Sliding cabinet doors roll on nylon wheels, 25 mm in diameter and 5 mm thick, two to a door. This part guides the wheels and carries them.

- It lies in a groove in a wooden rail, 10.2 mm wide, 8 mm deep and 1830 mm long between two posts. Nothing may stand above the groove.
- Load: 85 N on each wheel, rolling along the whole length.
- One end of a door can be lifted by up to 4.2 mm in normal use, and its wheels must not escape.
- Nothing may lie in the wheels' way.
- Heated room, 15 to 30 °C; the part is seen when a door is open.
- Four go into each cabinet, of which 300 are made a year.

A wheel needs a smooth floor and two walls. Bare wood would wear into a rut, so I use an aluminium 6063 channel, 10 wide and 8 high, with 2 mm walls and floor.

That leaves a space 6 wide and 6 deep. The wheel has 0.5 of play on each side. After a lift of 4.2 it is still 1.8 deep between the walls.

The channel fits flush in the groove and is bedded in elastic glue, because a screw head in its floor would be a bump. It is cut to 1829 mm. Warming by 15 °C lengthens it by 0.6 (1829 x 23e-6 x 15), and it has 1.0 of room.

The only work is sawing to length. Bronze anodising protects the visible edges.

CAD program (OpenSCAD, mm):

```openscad
// Track.

$fn = 96;

WIDTH = 2000;
OVERHANG = 25;
POST = 60;
PLAY = 0.5;
CASE_X = WIDTH / 2 - OVERHANG;  // outer face of a side
OPEN_X = CASE_X - POST;  // edge of the opening
TRACK_W = 10;
TRACK_H = 8;
TRACK_WALL = 2;
TRACK_IN = TRACK_H - TRACK_WALL;  // depth of the channel
eps = 0.01;

module track() {
    difference() {
        translate([-(OPEN_X - PLAY), -TRACK_W / 2, -TRACK_H])
            cube([2 * (OPEN_X - PLAY), TRACK_W, TRACK_H]);
        translate([-OPEN_X, -TRACK_W / 2 + TRACK_WALL, -TRACK_IN])
            cube([2 * OPEN_X, TRACK_W - 2 * TRACK_WALL, TRACK_IN + eps]);
    }
}

track();
```
